The rotor of a servo motor turns at up to 8,000 rpm on this shaft. Datum: mounting face; positions along the axis in mm, plus toward the gear.

- Nose 9 j6, 0 to +20, with a 3 × 3 × 18 key and an M3 end screw.
- Seal on 12, −1 to −8. Bearing 12 × 8 from −10.5, kept by a circlip.
- Brake hub: bore 15, −41.5 to −53.5, key 5 × 5 × 10.
- Four magnets 14 × 3.8 × 24.8, −63 to −88, 23.6 across their crowns; the flux passes between them through the shaft. A ring of bore 15.5, 3 long, is pressed on at each end.
- Bearing 8 × 7 from −114.2.
- Sensor rotor, bore 6, to −141, key 2 × 2 × 8, then an M6 nut 7 high.
- All keys in line with one magnet.
- 150 N sideways at +32, 50 N axial, 1 N m.
- 2,000 a year.

The magnets need steel behind them, so the rotor core is left on the shaft at 22 mm instead of being a separate sleeve. C45 carries the flux and takes hardening where the seal runs. The piece is turned from both ends, then milled and ground. The journals are ground between 60° centres, one in the tail and one in the mouth of the nose's M3 hole; a straight mouth there would give the grinder no true seat. The nose's cone is 4 mm wide, which leaves 0.7 mm to the keyway's floor.

Four seats are milled 16 mm across. They leave ribs 0.4 mm high beside each magnet, which locate it while the glue sets.

Diameters fall from the core toward both ends, so rings, bearings, hub and sensor each go on from their own end: 15, 12 and 9 forward; 12, 8 and 6 to the rear. The steps to 15 and 12 are the bearings' shoulders.

The weakest section is at the start of the nose keyway: 150 × 30 / 56 mm³ = 80 MPa. That keyway runs out through the shaft's end. The step behind the rear bearing stops 0.3 mm short of the bearing's face, so the nut clamps the ring and not the shaft.

The part in CadQuery (millimetres):

```python
"""Shaft."""

import math
import cadquery as cq

FLANGE_T = 8.5
TUBE_L = 109
LEAD = 0.5  # lead-in of seats and spigots
BREAK = 0.3  # broken edges
NOSE_D, NOSE_L = 9, 20
KEYS = {2: (1.2, 1), 3: (1.8, 1.4), 5: (3, 2.3)}  # DIN 6885: depths in shaft and hub, by the key's width
PITCH = {2.5: 0.45, 3: 0.5, 4: 0.7, 6: 1}
Z_TUBE = -FLANGE_T
Z_HOUSING = Z_TUBE - TUBE_L
FRONT_BEARING = (12, 28, 8)  # 6001
Z_FRONT_BEARING = -10.5
Z_FRONT_SHOULDER = Z_FRONT_BEARING - FRONT_BEARING[2]
SHAFT_CLIP_SLOT = 1.1
FRONT_CLIP_D = 11.5
BRAKE_L = 17
BRAKE_GAP = 0.2
BRAKE_PILOT_L = 2.5
ARMATURE_T, LEAF_T = 3, 0.3
BRAKE_SEAT = 15
BRAKE_HUB_L = 12
Z_BRAKE = Z_FRONT_SHOULDER - BRAKE_PILOT_L
Z_ARMATURE = Z_BRAKE - BRAKE_L - BRAKE_GAP
Z_BRAKE_HUB = Z_ARMATURE - ARMATURE_T - LEAF_T
SHEET = 0.5
SHEETS = 50
STACK_L = SHEET * SHEETS
Z_STACK = -63  # front face
Z_STACK_END = Z_STACK - STACK_L
CORE_D, CORE_AF, SEAT_PLAY = 22, 16, 0.1
POLES = 4
MAGNET_W = 14
MAGNET_T = 3.8
RING_T = 3
RING_SEAT = 15.5
RING_FIT = 0.04
WAIST_D, TAIL_D = 12, 6
BEARING_FIT, SLIP_FIT = 0.006, 0.02  # k5 on the journals
NOSE_KEY, BRAKE_KEY, TAIL_KEY = (3, 18), (5, 10), (2, 8)  # width and length
CENTRE_THREAD_L, CENTRE_DRILL_L, TAIL_CENTRE_L = 8, 10, 2
NOSE_CENTRE_L = 3.46  # to the point of a 60 degree cone, 4 wide at the thread's mouth, for grinding between centres
REAR_BEARING = (8, 22, 7)  # 608
WAVE = (21.6, 17.8, 0.4, 1.3)
LIP_Z = -5
RESOLVER_L = 16
RESOLVER_Z = -7.5
Z_REAR_BEARING = Z_HOUSING + LIP_Z + WAVE[3] + REAR_BEARING[2]  # its outer ring slides in the motor's housing, against a wave spring 1.3 high
Z_RESOLVER = Z_HOUSING + RESOLVER_Z
Z_NUT = Z_RESOLVER - RESOLVER_L
NUT_H = 7
Z_TAIL = Z_NUT - NUT_H - PITCH[6]


def section(points):
    """Half a section through (radius, height) points, to revolve about Z."""
    return cq.Workplane("XZ").polyline(points).close()


def lean(length, draft):
    return length * math.tan(math.radians(draft))


def tapped(d, thread_l, drill_l):
    """A blind tapped hole, downward from z = 0."""
    core = (d - PITCH[d]) / 2
    points = [(0, 0), (d / 2, 0), (d / 2, -thread_l), (core, -thread_l), (core, -drill_l), (0, -drill_l - lean(core, 20))]
    return section(points).revolve(360, (0, 0, 0), (0, 1, 0))


JOURNAL_R, REAR_JOURNAL_R = (FRONT_BEARING[0] + BEARING_FIT) / 2, (REAR_BEARING[0] + BEARING_FIT) / 2
SEAT_R, BRAKE_R = (RING_SEAT + RING_FIT) / 2, (BRAKE_SEAT - SLIP_FIT) / 2
Z_FRONT_RING, Z_REAR_RING = Z_STACK + RING_T + 0.5, Z_STACK_END - RING_T - 0.5
Z_TAIL_STEP = Z_REAR_BEARING - REAR_BEARING[2] + BREAK  # short of the ring's face, so that the nut clamps the ring
Z_NOSE_KEY, Z_BRAKE_KEY, Z_TAIL_KEY = NOSE_L - NOSE_KEY[1] / 2, Z_BRAKE_HUB - BRAKE_HUB_L / 2, Z_RESOLVER - TAIL_KEY[1] / 2
SHAFT_FRONT = [(NOSE_D / 2 - LEAD, NOSE_L), (NOSE_D / 2, NOSE_L - LEAD), (NOSE_D / 2, 0), (JOURNAL_R - LEAD, 0), (JOURNAL_R, -1.5), (JOURNAL_R, Z_FRONT_SHOULDER),
               (BRAKE_R - BREAK, Z_FRONT_SHOULDER), (BRAKE_R, Z_FRONT_SHOULDER - LEAD), (BRAKE_R, Z_FRONT_RING + 1), (SEAT_R, Z_FRONT_RING), (SEAT_R, Z_STACK), (CORE_D / 2, Z_STACK)]
SHAFT_REAR = [(TAIL_D / 2 - 0.7, Z_TAIL), (TAIL_D / 2, Z_TAIL + 0.7), (TAIL_D / 2, Z_TAIL_STEP), (REAR_JOURNAL_R - BREAK, Z_TAIL_STEP), (REAR_JOURNAL_R, Z_TAIL_STEP + LEAD), (REAR_JOURNAL_R, Z_REAR_BEARING),
              (WAIST_D / 2, Z_REAR_BEARING), (WAIST_D / 2, Z_REAR_RING - 1), (SEAT_R - BREAK, Z_REAR_RING - 1), (SEAT_R, Z_REAR_RING), (SEAT_R, Z_STACK_END), (CORE_D / 2, Z_STACK_END)]
KEYWAYS = [(NOSE_D, Z_NOSE_KEY + NOSE_KEY[0] / 2, NOSE_KEY[0], sum(NOSE_KEY)), (BRAKE_SEAT, Z_BRAKE_KEY, *BRAKE_KEY), (TAIL_D, Z_TAIL_KEY, *TAIL_KEY)]


def key_floor(d, z, width):
    return cq.Plane(origin=(0, d / 2 - KEYS[width][0], z), xDir=(0, 0, 1), normal=(0, 1, 0))


shaft = section(
    [(0, NOSE_L - NOSE_CENTRE_L), (lean(NOSE_CENTRE_L, 30), NOSE_L), *SHAFT_FRONT, *reversed(SHAFT_REAR), (lean(TAIL_CENTRE_L, 30), Z_TAIL), (0, Z_TAIL + TAIL_CENTRE_L)]
).revolve(360, (0, 0, 0), (0, 1, 0))

clip_groove = (
    cq.Workplane("XY", origin=(0, 0, Z_FRONT_BEARING))
    .circle(CORE_D / 2)
    .circle(FRONT_CLIP_D / 2)
    .extrude(SHAFT_CLIP_SLOT)
)
shaft = shaft.cut(clip_groove)

# the magnets' seats
seats = (
    cq.Workplane("XY", origin=(0, 0, Z_STACK_END))
    .polarArray((CORE_AF + MAGNET_T) / 2, 0, 360, POLES)
    .rect(MAGNET_T, MAGNET_W + SEAT_PLAY)
    .extrude(STACK_L)
)
shaft = shaft.cut(seats)

for d, z, width, length in KEYWAYS:
    shaft = shaft.cut(cq.Workplane(key_floor(d, z, width)).slot2D(length, width).extrude(width))

shaft = shaft.cut(tapped(3, CENTRE_THREAD_L, CENTRE_DRILL_L).translate((0, 0, NOSE_L)))

result = shaft
```
